A cap lamp's front window is held by a ring that a wearer can unscrew by hand, to change a scratched lens on site.

Distances run back from a datum plane near the ring's front:
- The lens, 56 mm across, and the rim of the lamp cup round it lie flush at 4.7 mm.
- A gasket 2.0 mm thick, with beads at 53.4 and 57.8 mm diameter, must be squeezed to 1.6 mm. It pushes back with about 125 N.
- The cup's neck is 59.2 mm across, with a round right-hand ridge 0.95 mm high, 3 mm pitch and 2.5 turns, starting at 6.2 mm. The ridge's crest has a radius of 0.7 mm, and its flanks stand 80° apart. A collar 65 mm across stands at 15.5 mm.
- The reflector's mouth, 50.4 mm, must stay uncovered.
- The ring stays within 75 mm across.
- It meets sun, knocks, wet gloves and -20 °C.

Make 100,000 a year.

The thread decides the material. At this volume I want a plain core and no unscrewing gear in the mould, so the ring must stretch off its own thread. The inward ridge is 0.95 mm high on a radius of 29.85 mm, a stretch of 3.2 %. Polypropylene takes that, and a UV-stabilised impact copolymer also stays tough at -20 °C.

The ridge has a round crest, which helps it slip off. It clears the neck by 0.25 mm and still overlaps the cup's ridge by 0.7 mm a side. A lip with its inner face at 3.1 mm leaves the gasket its 1.6 mm.

The opening is 52 mm, so the mirror shows in full. The face slopes in toward it. The ring is 66 mm across and ends at 15.3 mm, which leaves 0.2 mm before the collar. Six pads, 0.4 mm proud, wrap from the face on to the side and give gloved fingers a hold.

The part in CadQuery (millimetres):

```python
"""Bezel."""

import math
import cadquery as cq

BEZEL_R, BEZEL_FRONT_R, BEZEL_L, BEZEL_EDGE = 33, 32.8, 15.3, 1.8
OPENING_R, DISH, LIP = 26, 2.3, 3.1  # the face slopes in toward the opening
GRIPS, GRIP_H, GRIP_ANGLE, GRIP_TIP_R, GRIP_ROUND = 6, 0.4, 7, 26.8, 6.5
SCALLOP_AT, SCALLOP_L, SCALLOP_ROUND = 2.9, 14.5, 5  # the hollows between the grips
SEAL_T, SQUEEZE = 2, 0.2  # the gasket, 40 Shore A and greased, loses a fifth of its thickness
LENS_AT = LIP + SEAL_T * (1 - SQUEEZE)  # flush with the cup's rim, so that one gasket seals both
NECK_R, PITCH, TURNS, THREAD_AT = 29.6, 3, 2.5, 6.2  # a round thread, which the PP bezel strips off its core as a cap does
THREAD_H, CREST_R, FLANK, THREAD_PLAY = 0.95, 0.7, 40, 0.25


def polar(radius, angle):
    return radius * math.cos(math.radians(angle)), radius * math.sin(math.radians(angle))


def outline(corners, rounded, radius):
    """A polygon with the corner that the selector takes rounded."""
    return cq.Sketch().polygon([*corners, corners[0]]).vertices(rounded).fillet(radius).reset()


def ridge_half(depth):
    """Half the width of the thread's ridge, that far under its crest."""
    flank = math.radians(FLANK)
    return (depth - CREST_R) * math.tan(flank) + CREST_R / math.cos(flank)


def thread(root, height, start, turns):
    """A right-hand ridge about Z with a round crest; it stands inward if height is negative."""
    sunk, foot = root - height / 6, ridge_half(7 / 6 * THREAD_H)
    apex = sunk + math.copysign(foot / math.tan(math.radians(FLANK)), height)
    ridge = outline(
        [(sunk, start - foot), (apex, start), (sunk, start + foot)],
        "<X" if height < 0 else ">X",
        CREST_R,
    )
    helix = cq.Wire.makeHelix(PITCH, PITCH * turns, root, center=cq.Vector(0, 0, start))
    return cq.Workplane("XZ").placeSketch(ridge).sweep(cq.Workplane(obj=helix), isFrenet=True)


def bezel_blank(less):
    """The outside of the bezel, at the level of the grips or that much below."""
    rim = (BEZEL_FRONT_R - less, less - 1.3)
    section = outline(
        [(OPENING_R - 1, DISH + less), rim, (BEZEL_R - less, BEZEL_L), (OPENING_R - 1, BEZEL_L)],
        "<Y",
        BEZEL_EDGE - less,
    )
    return cq.Workplane("XZ").placeSketch(section).revolve(360, (0, 0, 0), (0, 1, 0))


bore, half_step = NECK_R + THREAD_H + THREAD_PLAY, 180 / GRIPS
apex = GRIP_TIP_R + GRIP_ROUND - GRIP_ROUND / math.sin(math.radians(half_step))
scallop_half = polar(apex, half_step)[1]
x, y = polar(25, half_step)
grip = (
    cq.Workplane("XY", origin=(0, 0, SCALLOP_AT))
    .placeSketch(outline([(apex, 0), (apex + x, -y), (apex + x, y)], "<X", GRIP_ROUND))
    .extrude(-5)
)
scallop = (
    cq.Workplane("YZ", origin=(OPENING_R, 0, 0))
    .placeSketch(
        outline(
            [(-scallop_half, SCALLOP_AT), (scallop_half, SCALLOP_AT), (0, SCALLOP_L)],
            ">Y",
            SCALLOP_ROUND,
        )
    )
    .extrude(10)
)

# the face is sunk between the grips
hollow = cq.Workplane("XY", origin=(0, 0, SCALLOP_AT)).circle(BEZEL_R + 1).extrude(-5)
for k in range(GRIPS):
    hollow = hollow.cut(grip.rotate((0, 0, 0), (0, 0, 1), GRIP_ANGLE + 2 * k * half_step))
bezel = bezel_blank(0).cut(hollow)
for k in range(GRIPS):  # and so is the side, in scallops
    bezel = bezel.cut(scallop.rotate((0, 0, 0), (0, 0, 1), GRIP_ANGLE + (2 * k + 1) * half_step))
bezel = bezel.union(bezel_blank(GRIP_H))

# opening, seat of the gasket, bore of the thread
opening = (
    cq.Workplane("XZ")
    .polyline(
        [
            (0, 0),
            (OPENING_R, 0),
            (OPENING_R, LIP),
            (NECK_R + 0.1, LIP),
            (NECK_R + 0.4, LENS_AT - 0.5),
            (bore - 0.09, LENS_AT),
            (bore + 0.07, BEZEL_L),
            (0, BEZEL_L),
        ]
    )
    .close()
    .revolve(360, (0, 0, 0), (0, 1, 0))
)
flanks = 2 * ridge_half((THREAD_H - THREAD_PLAY) / 2)
bezel = bezel.cut(opening).union(thread(bore, -THREAD_H, THREAD_AT + flanks + 0.02, TURNS - 0.5))

result = bezel
```
